At the driven end of a robot vacuum's brush roller, a part has to pass the motor's torque into an aluminium tube of 20 mm outside and 16 mm inside diameter. A drive hexagon, 6.5 mm across flats and slightly tapered, sticks out 8.5 mm from a fixed wall that lies 5 mm beyond the tube's end. The wall is open 13.4 mm round it; in the opening, flush with the wall, sits the hexagon's round shoulder of 8 mm, which turns with it. The roller runs at 1,300 rpm with 0.075 N m, peaking at 0.15 N m, and the owner slides it off the hexagon to clean it. Hair that winds onto the brush sleeve, whose core is 23.6 mm across, must be kept from creeping into the bearing behind the wall. One is needed per robot, 300,000 a year.

The hexagon is put on and pulled off for years and works in dust, so I want a tough plastic that wears slowly: moulded PA6.

A hollow plug, 15.9 mm across and 7 mm deep, is glued into the tube. Its wall is about 1.6 mm, and its tip is chamfered to find the bore. Outside the tube sits a disc of 26 mm and 2 mm thickness. It stands 1.2 mm above the sleeve's core all round and holds back the hair.

The socket is 6.7 mm across flats at its mouth and tapers a little, like the hexagon. That play lets the roller slip on easily once the owner has turned it until the flats meet. To get enough length, a boss of 10.6 mm runs from 4.5 mm inside the tube to 4.5 mm outside it, which puts 8 mm of the hexagon to work. The boss stops 0.5 mm short of the fixed wall. If the roller slides that far, the boss lands on the hexagon's shoulder, which turns with it, so it does not rub on the wall.

The part in CadQuery (millimetres):

```python
"""Roller drive end."""

import math

import cadquery as cq

DRAFT = 0.7  # degrees, on moulded walls that name no other
TUBE_D = 20
TUBE_WALL = 2


def roller_end():
    """A hair shield with a plug for the tube; z runs out from the tube's end."""
    plug = TUBE_D / 2 - TUBE_WALL - 0.05
    return (
        cq.Workplane("XZ")
        .polyline([
            (0, 0), (plug - 1.7, 0), (plug - 1.6, -7), (plug - 0.4, -7), (plug, -6.2),
            (plug, 0), (13, 0), (13, 2), (0, 2),
        ])
        .close()
        .revolve(360, (0, 0, 0), (0, 1, 0))
    )


inner_boss = cq.Workplane("XY").circle(5.3).extrude(-4.5, taper=DRAFT)
outer_boss = cq.Workplane("XY", origin=(0, 0, 2)).circle(5.3).extrude(2.5)
hexagon = (
    cq.Workplane("XY", origin=(0, 0, 4.5))
    .polygon(6, 6.7 / math.cos(math.radians(30)))
    .extrude(-9, taper=0.55)
)

result = roller_end().union(inner_boss).union(outer_boss).cut(hexagon)
```
